On one end of a motor's core this part keeps 18 coils off the steel and carries the sensor board, at up to 130 °C; 6,000 are needed a year. The core has a ring from radius 24 to 28, which a hub's shoulder 3 mm high covers out to radius 25.4, and 18 teeth 5.5 mm wide; from its end face the coils, between radius 28.8 and 39, rise to 4.9 mm, and three sensors, put in past this part, sit in notches in the teeth's outer ends with their inner faces at radius 40.95. The board, 1.2 mm thick, is an arc from radius 24 to 44 that spans 68 degrees to each side of its middle, has 1.5 mm holes at radius 26.4, 55 degrees to each side, and must clear the coils, while a flat bundle of wires 7.5 mm wide comes in from the centre, 1.2 mm above the core through a notch in the hub's shoulder, at 80 degrees, counterclockwise from the board's middle as seen from the board.

Glass-filled nylon, PA6-GF30, insulates, stays stiff in the heat and can be moulded with all the small walls in one piece. A plate 1.2 mm thick covers the teeth and the outer part of the ring, and stops at radius 40.9, just inside the sensors. Guards 4 mm high, a ring inside and one wall on each tooth outside, keep the coils from slipping off.

Four posts stand 1.5 mm above the guards. They hold the board 6.7 mm from the core, 1.8 mm clear of the coils. The two outer posts, 40 degrees to each side, only support it. The two inner ones have 1.3 mm pegs that locate the board's holes and stand 0.3 mm proud of it. The inner guard is open for 10 mm at 80 degrees, where the wires pass. All of it draws off in one direction.

The part in FreeCAD (millimetres):

```python
"""Board insulator. The cable side's end plate holds the Hall board clear of the coils on four posts, and lets the phase cores through its guard."""

import math
import FreeCAD as App
import Part
from FreeCAD import Vector

STATOR_R = 42.5
YOKE_R = 28
TOOTH_W = 5.5
SLOTS = 18
LEAD_W = 10
INSULATOR_T = 1.2
GUARD_HIGH = 4
GUARD_R = (25.6, 27.2)
COIL_R = (28.8, 39)
PEG_ANGLE = 55
REST_ANGLE = 40
POST_HIGH = 1.5
HALL_BOARD_T = 1.2
PEG_R, INSULATOR_R = sum(GUARD_R) / 2, COIL_R[1] + 1.9
STATOR_TURN = 80
ORIGIN, Z = Vector(0, 0, 0), Vector(0, 0, 1)


def polar(r, angle):
    return r * math.cos(math.radians(angle)), r * math.sin(math.radians(angle))


def turned(points):
    """A body of revolution about z from its (r, z) corners."""
    corners = [Vector(r, 0, z) for r, z in points]
    section = Part.Face(Part.makePolygon(corners + corners[:1]))
    return section.revolve(ORIGIN, Z, 360)


def tapered(length, width, high, taper):
    """A block centred on z that stands on z = 0; its sides lean in by the taper angle."""
    x, y = length / 2, width / 2
    lean = high * math.tan(math.radians(taper))
    block = Part.makeWedge(-x, 0, -y, -y + lean, -x + lean, x, high, y, y - lean, x - lean)
    block.rotate(ORIGIN, Vector(1, 0, 0), 90)
    return block


def slot():
    """A winding slot about +x, open at the rim."""
    turn = App.Rotation(Z, 180 / SLOTS)
    side = [turn.multVec(Vector(r, -TOOTH_W / 2, 0)) for r in (YOKE_R, STATOR_R)]
    corners = [Vector(p.x, -p.y, 0) for p in side] + side[::-1]
    body = Part.Face(Part.makePolygon(corners + corners[:1])).extrude(Vector(0, 0, INSULATOR_T))
    inner = [e for e in body.Edges
             if abs(e.CenterOfMass.z - INSULATOR_T / 2) < 1e-4 and e.CenterOfMass.x < YOKE_R + 1]
    return body.makeFillet(0.6, inner)


def end_plate():
    """It lies on the stack at z = 0, and its guards keep the coils on the teeth."""
    top = INSULATOR_T + GUARD_HIGH
    guard = tapered(1.3, TOOTH_W - 1.4, GUARD_HIGH, 1)
    guard.translate(Vector(COIL_R[1] + 0.9, 0, INSULATOR_T))
    plate = turned([(GUARD_R[0], 0), (INSULATOR_R, 0), (INSULATOR_R, INSULATOR_T), (GUARD_R[1], INSULATOR_T), (GUARD_R[1] - 0.08, top), (GUARD_R[0] + 0.1, top)])
    gap = slot()
    plate = plate.cut([gap.rotated(ORIGIN, Z, (i + 0.5) * 360 / SLOTS) for i in range(SLOTS)])
    plate = plate.multiFuse([guard.rotated(ORIGIN, Z, i * 360 / SLOTS) for i in range(SLOTS)])
    return plate.removeSplitter()


top = INSULATOR_T + GUARD_HIGH
posts = []
for r, a in ((PEG_R - 0.05, PEG_ANGLE), (COIL_R[1] + 0.9, REST_ANGLE)):
    for side in (-1, 1):
        post = Part.makeBox(1.1, 3.6, POST_HIGH, Vector(r - 1.1 / 2, -3.6 / 2, top))
        posts.append(post.rotated(ORIGIN, Z, side * a))
pegs = [Part.makeCylinder(0.65, POST_HIGH + HALL_BOARD_T + 0.3, Vector(*polar(PEG_R, a), top))
        for a in (-PEG_ANGLE, PEG_ANGLE)]
insulator = end_plate().multiFuse(posts + pegs)

leads = tapered(5, LEAD_W, GUARD_HIGH, -2)
leads.translate(Vector(PEG_R, 0, INSULATOR_T))
leads.rotate(ORIGIN, Z, STATOR_TURN)
insulator = insulator.cut(leads).removeSplitter()

result = insulator
Part.show(result)
```
